This upright closes one rear corner of a welded combat-robot frame and carries a rear-facing spike. Heights are from the frame's mid-plane.

- Two rails of 25.4 mm square box section slope in from the front, one above and one below, each at 25° to horizontal. Their centre lines meet the upright's at +50.2 and −50.2 mm.
- Horizontal rails of the same section are welded to its inboard side, centred at +45.6 and −45.6 mm.
- The spike's M12 stud screws into a welded sleeve nut, 17.8 mm across and 25.4 mm long, at height 0 with its axis fore and aft.
- A reverse push puts up to 900 N straight forward through the spike. A reverse ram, which stops the robot at 20 g on its two rear spikes, puts up to 10,000 N through each the same way.
- The rear face must lie flush with the rails, for flat armour.
- Two are needed a year.

Every rail that meets this post is 25.4 mm square, so a bar of the same size gives flush faces and simple welds. It is solid, and of S355, to stand a ram. It weighs 0.46 kg, against 0.10 kg for box section with a 1.5 mm wall.

The slope rails turn through 65° to reach the vertical. I saw each end at half of that, 32.5° from square, so the two cut outlines match along all four sides of the joint. That makes the post 100.4 mm long on its centre line, 116.6 mm on the rear face and 84.2 mm on the front.

An 18 mm hole runs right through at mid-height. The sleeve nut drops in and is welded at both faces, so the stud doesn't pull on one weld alone.

The hole is also the weak section. With the post as a simple beam, a ram gives 10,000 N × 100.4 / 4 = 251 N m. Box section in S235 with a 1.5 mm wall would keep about 402 mm³ of section modulus there, so the stress would be 624 MPa against a yield of 235 MPa, without counting on the nut. Counting the nut in full would make it about 1,026 mm³ and 245 MPa, which is still too much.

The solid bar keeps (25.4 − 18) × 25.4² / 6 = 796 mm³ without counting on the nut, and the stress is 315 MPa against a yield of 345 MPa for S355 this thick. The 900 N push alone gives 28 MPa. The bar's corners must be sharp: with 3 mm rounds like the rails' it would keep only 708 mm³ and reach 355 MPa.

CAD program (build123d, mm):

```python
"""Outer rear post, drawn lying down: X is the height from the frame's mid-plane, and +Z faces the rear."""

from math import cos, radians, sin, tan
from build123d import *

FRAME_H, FRAME_W = 208, 666
TUBE, TUBE_R = 25.4, 3
HEAVY_WALL, STRUT_WALL, WALL, LIGHT_WALL = 2.5, 2, 1.5, 1.2
FRONT, REAR, KNEE, SLOPE = 392, -428, -330, 25  # the rear is bevelled from the knee back
INNER_Y = 134
CROSS_FRONT = 198
NOSE_RIGHT, NOSE_LEFT = -33, 90.3  # where the front rails end beside the disc
STRUT_RIGHT, STRUT_LEFT = (-69, 20), (103, -2)  # y at the front rail, angle in plan
BRACE_ANGLE = 37
SPARE_HOLE = 5
RAIL_SPARES_X = (95, 134)
CENTRE_SPARE_Y = 79
NUT_HOLE = {6: 10.1, 8: 12.8, 12: 18}
CLEAR = {4: 4.5, 5: 5.5, 6: 6.6, 8: 9, 12: 13}
RAIL_Z, GAP_Z = (FRAME_H - TUBE) / 2, FRAME_H / 2 - TUBE  # from the mid-plane to a rail's centre and to its inner face
SIDE_Y, FRONT_X, REAR_X, NOSE_X = (FRAME_W - TUBE) / 2, FRONT - TUBE / 2, REAR + TUBE / 2, FRONT - TUBE
CORE_Y, BAY_IN, BAY_OUT = INNER_Y - TUBE / 2, INNER_Y + TUBE / 2, SIDE_Y - TUBE / 2
BAY, BAY_Y = BAY_OUT - BAY_IN, (BAY_OUT + BAY_IN) / 2
KNEE_X = KNEE + TUBE / 2 * tan(radians(SLOPE / 2))
SLOPE_L = (KNEE_X - REAR_X) / cos(radians(SLOPE))
HEEL_Z = RAIL_Z - SLOPE_L * sin(radians(SLOPE))
STRUT_L = NOSE_X - CROSS_FRONT - TUBE / 2
SIDE_RAIL_TOP_X, SIDE_RAIL_SIDE_X = (-282, -19, 186), (-120, 320, 354)
NOSE_SCREW_X, FOOT_X, BAY_SCREW_X, LID_SCREW_X = 355, 297, 195, (-195, -167)
FRONT_TOP_Y, FRONT_FACE_Y, NOSE_FACE_Y, CORNER_SCREW_Z = 291, 200, 90, 52
CROSS_REAR_Y, CROSS_MID_Y, CENTRE_SCREW_Y = 258, 165, 55
SLOPE_SCREWS = (25, 75)  # along the slope from the knee
BAR_W, BAR_H, BAR_X, BAR_FULL_X, BAR_TOE_X, BAR_TOE = 38.1, 50.8, (-436, 400), (-296, 241), 352, 4
BAR_SCREW_X = (-235, -39, 157)
CLAMP_BOLTS = 42
CRADLE_Y = (-42, 54)
CRADLE_TUBE = 19.05
CRADLE_H = 150
CRADLE_STUD_Z = 65
BATTERY_POST = 19.05
SIDES = (-1, 1)


def outline(corners, plane=Plane.XY):
    """A sketch through these points; a corner (a, b, r) is rounded with r."""
    with BuildSketch() as sketch:
        with BuildLine():
            Polyline([corner[:2] for corner in corners], close=True)
        make_face()
        for a, b, radius in (corner for corner in corners if len(corner) == 3):
            fillet(sketch.vertices().sort_by_distance((a, b, 0))[0], radius)
    face = sketch.face()
    return plane * (face if face.normal_at().Z > 0 else -face)


def tube(span, ends=(0, 0), holes=(), size=(TUBE, TUBE), wall=WALL, trims=()):
    """Box section along X, or a solid bar with sharp corners if wall is 0. ends: mitres, longer at +Z; holes: (x, axis, diameter), right through; trims: XZ outlines that are milled off."""
    (x0, x1), (w, h) = span, size
    lean0, lean1 = (h * tan(radians(angle)) for angle in ends)
    with BuildPart() as part:
        with BuildSketch(Plane.YZ.offset(x0 - h)):
            if wall:
                RectangleRounded(w, h, TUBE_R)
                RectangleRounded(w - 2 * wall, h - 2 * wall, TUBE_R - wall, mode=Mode.SUBTRACT)
            else:
                Rectangle(w, h)
        extrude(amount=x1 - x0 + 2 * h)
        extrude(outline([(x0 + lean0, -h), (x1 - lean1, -h), (x1 + lean1, h), (x0 - lean0, h)], Plane.XZ), amount=w, both=True, mode=Mode.INTERSECT)
        for trim in trims:
            extrude(outline(trim, Plane.XZ), amount=w, both=True, mode=Mode.SUBTRACT)
        for x, axis, diameter in holes:
            with Locations((x, 0, 0)):
                Cylinder(diameter / 2, w + h, rotation=(90 * (axis == "y"), 0, 0), mode=Mode.SUBTRACT)
    return part.part


def nut_holes(places, axis, thread=6):
    return [(x, axis, NUT_HOLE[thread]) for x in places]


SLOPE_HOLES = [KNEE_X - KNEE - along for along in SLOPE_SCREWS]
STRUT_SPAN = (-STRUT_L / cos(radians(STRUT_RIGHT[1])), 0)
SCARF_X = -(CORE_Y + STRUT_RIGHT[0]) / sin(radians(STRUT_RIGHT[1]))  # where the right strut's centre line meets the inner rail
SCARF_RUN = 0.6 * TUBE / tan(radians(STRUT_RIGHT[1]))
BAR_FACE = BAR_W / 2
BAR_TOE_Z = BAR_TOE - BAR_W / 2
BAR_REAR_TAPER = [(BAR_X[0], BAR_TOE_Z), (BAR_FULL_X[0], BAR_FACE)]
BAR_FRONT_TAPER = [(BAR_FULL_X[1], BAR_FACE), (BAR_TOE_X, BAR_TOE_Z), (BAR_X[1], BAR_TOE_Z)]
TUBES = {
    "Side rail": dict(span=(KNEE_X, NOSE_X), ends=(SLOPE / 2, 0), holes=nut_holes(SIDE_RAIL_TOP_X, "z") + nut_holes(SIDE_RAIL_SIDE_X, "y")),
    "Inner rail": dict(wall=LIGHT_WALL, span=(KNEE_X, NOSE_X), ends=(SLOPE / 2, 0), holes=nut_holes((*LID_SCREW_X, BAY_SCREW_X, FOOT_X, NOSE_SCREW_X), "z") + [(x, "y", SPARE_HOLE) for x in RAIL_SPARES_X]),
    "Outer slope": dict(wall=LIGHT_WALL, span=(-SLOPE_L, 0), ends=(45 - SLOPE / 2, SLOPE / 2), holes=nut_holes(SLOPE_HOLES[1:], "y")),
    "Inner slope": dict(wall=LIGHT_WALL, span=(-SLOPE_L, 0), ends=(45 - SLOPE / 2, SLOPE / 2), holes=nut_holes(SLOPE_HOLES, "z")),
    "Outer rear post": dict(wall=0, span=(-HEEL_Z, HEEL_Z), ends=(45 - SLOPE / 2,) * 2, holes=nut_holes([0], "z", 12)),  # solid S355, for a ram bends it at the hole
    "Inner rear post": dict(wall=LIGHT_WALL, span=(-HEEL_Z, HEEL_Z), ends=(45 - SLOPE / 2,) * 2),
    "Right front rail": dict(span=(0, BAY_OUT + NOSE_RIGHT), holes=nut_holes([BAY_OUT - FRONT_TOP_Y], "z") + nut_holes([BAY_OUT - FRONT_FACE_Y, BAY_OUT - NOSE_FACE_Y], "y")),
    "Left front rail": dict(span=(0, BAY_OUT - NOSE_LEFT), holes=nut_holes([BAY_OUT - FRONT_TOP_Y], "z") + nut_holes([BAY_OUT - FRONT_FACE_Y], "y")),
    "Corner post": dict(span=(-GAP_Z, GAP_Z), holes=nut_holes((-CORNER_SCREW_Z, CORNER_SCREW_Z), "z") + nut_holes([0], "y", 8)),
    "Inner post": dict(span=(-GAP_Z, GAP_Z)),
    "Side post": dict(wall=LIGHT_WALL, span=(-GAP_Z, GAP_Z)),  # backs the side bar, so that a side hit goes into the rails and not into the drive
    "Shaft post": dict(wall=HEAVY_WALL, span=(-GAP_Z, GAP_Z), holes=nut_holes((-CLAMP_BOLTS / 2, CLAMP_BOLTS / 2), "z", 12)),
    "Front brace": dict(wall=LIGHT_WALL, span=(-BAY / 2 / cos(radians(BRACE_ANGLE)), BAY / 2 / cos(radians(BRACE_ANGLE))), ends=(-BRACE_ANGLE, BRACE_ANGLE)),
    "Tail rail": dict(wall=LIGHT_WALL, span=(-BAY / 2, BAY / 2), holes=nut_holes([0], "y")),
    "Rear bay rail": dict(wall=LIGHT_WALL, span=(-BAY / 2, BAY / 2), holes=nut_holes([CROSS_REAR_Y - BAY_Y], "z")),
    "Front bay rail": dict(wall=LIGHT_WALL, span=(-BAY / 2, BAY / 2), holes=nut_holes([CROSS_MID_Y - BAY_Y], "z")),
    "Centre rail": dict(wall=LIGHT_WALL, span=(-CORE_Y, CORE_Y), holes=nut_holes((-CENTRE_SCREW_Y, CENTRE_SCREW_Y), "z") + [(CENTRE_SPARE_Y, "z", SPARE_HOLE)]),
    "Right nose strut": dict(wall=STRUT_WALL, span=STRUT_SPAN, ends=(-STRUT_RIGHT[1], STRUT_RIGHT[1]), trims=[[(SCARF_X + SCARF_RUN, -0.6 * TUBE), (SCARF_X - SCARF_RUN, 0.6 * TUBE), (SCARF_X - SCARF_RUN, -0.6 * TUBE)]]),
    "Left nose strut": dict(wall=STRUT_WALL, span=(-STRUT_L / cos(radians(STRUT_LEFT[1])), 0), ends=(-STRUT_LEFT[1], STRUT_LEFT[1])),
    "Battery post": dict(wall=LIGHT_WALL, span=(-GAP_Z, GAP_Z), size=(BATTERY_POST, BATTERY_POST)),  # these and the bar stop 17 kg of batteries in a ram or a side hit
    "Battery bar": dict(wall=LIGHT_WALL, span=(-CORE_Y - BATTERY_POST, CORE_Y + BATTERY_POST)),
    "Cradle post": dict(span=(-CRADLE_H / 2, CRADLE_H / 2), size=(CRADLE_TUBE, CRADLE_TUBE), holes=[(way * CRADLE_STUD_Z, "z", NUT_HOLE[8]) for way in SIDES]),
    "Cradle bar": dict(wall=LIGHT_WALL, span=(CRADLE_Y[0] + CRADLE_TUBE / 2, CRADLE_Y[1] - CRADLE_TUBE / 2), size=(CRADLE_TUBE, CRADLE_TUBE)),
    "Side bar": dict(
        span=BAR_X, size=(BAR_H, BAR_W), wall=LIGHT_WALL, holes=nut_holes(BAR_SCREW_X, "z", 8) + [(FRONT_X, "z", CLEAR[8])],
        trims=[[*BAR_REAR_TAPER, (BAR_X[0], BAR_FACE)], [*BAR_FRONT_TAPER, (BAR_X[1], BAR_FACE)]]),
}

result = tube(**TUBES['Outer rear post'])
```
